A sensor lever crosses in front of each cheek of a performer, well clear of the skin. The part wanted here reaches from the lever's end to a small pad glued on the cheek.

- Lever end: a sleeve with a 1.0 mm hole along the lever, and an M2 set screw 5 mm behind its tip. Free depth is at least 40 mm.
- Pad: a hole of 1.0 mm, 5 mm deep, for the link's end.
- That end must lie 42 to 48 mm to the side of the lever's line. Along the line it must adjust from 20 to 35 mm beyond the sleeve's tip.
- Its direction round the lever must be adjustable, since cheeks differ.
- Load: 0.13 N at the pad.
- Sweat and make-up; twenty a year.

The pad lies mostly to the side of the lever, so this is a wire with one large bend: 80° at 12 mm radius, between a 37 mm tail and a 36 mm arm. Bend and arm together put the end 45 mm off the lever's line, in the middle of the allowed band.

Sliding the tail adjusts the reach. The end is 20 mm beyond the tip with 2 mm of straight wire showing, and 35 mm with 17 mm showing. That still leaves 20 mm inside, far past the set screw. Turning the tail in the sleeve swings the arm round to meet the cheek.

The wire is 0.8 mm thick, for the 1.0 mm holes. At the longest setting the pad is 57 mm from the sleeve's tip, so 0.13 N bends the wire to about 150 MPa. Spring-hard phosphor bronze stays elastic at that, and needs no coating against sweat. One wire shape serves both cheeks, simply turned over.

CAD program (build123d, mm):

```python
"""Cheek wire. The origin is the tail's inner end, 20 to 35 mm behind the sleeve's tip; z runs along the lever toward that tip, and the wire bends toward x."""

import math
from build123d import *

WIRE_D = 0.8
WIRES = {"Upper lip wire": [32, (5, 30), 43], "Lower lip wire": [76, (88, 2), 12], "Cheek wire": [37, (80, 12), 36],
         "Outer brow wire": [35, (102, 12), 47], "Inner brow wire": [50, (90, 4), 20, (-180, 4), 28, (30, 4), 6]}


def wire_end(steps):
    place = Pos()
    for step in steps:
        if isinstance(step, tuple):
            centre = math.copysign(step[1], step[0])
            place *= Pos(centre, 0, 0) * Rot(0, step[0], 0) * Pos(-centre, 0, 0)
        else:
            place *= Pos(0, 0, step)
    return place


steps = WIRES["Cheek wire"]
d = WIRE_D

with BuildPart() as wire:
    with BuildLine() as path:
        for k, step in enumerate(steps):
            a, b = wire_end(steps[:k]), wire_end(steps[:k + 1])
            if isinstance(step, tuple):
                ThreePointArc(a.position, wire_end([*steps[:k], (step[0] / 2, step[1])]).position, b.position)
            else:
                Line(a.position, b.position)
    with BuildSketch():
        Circle(d / 2)
    sweep(path=path.wire())

result = wire.part
```
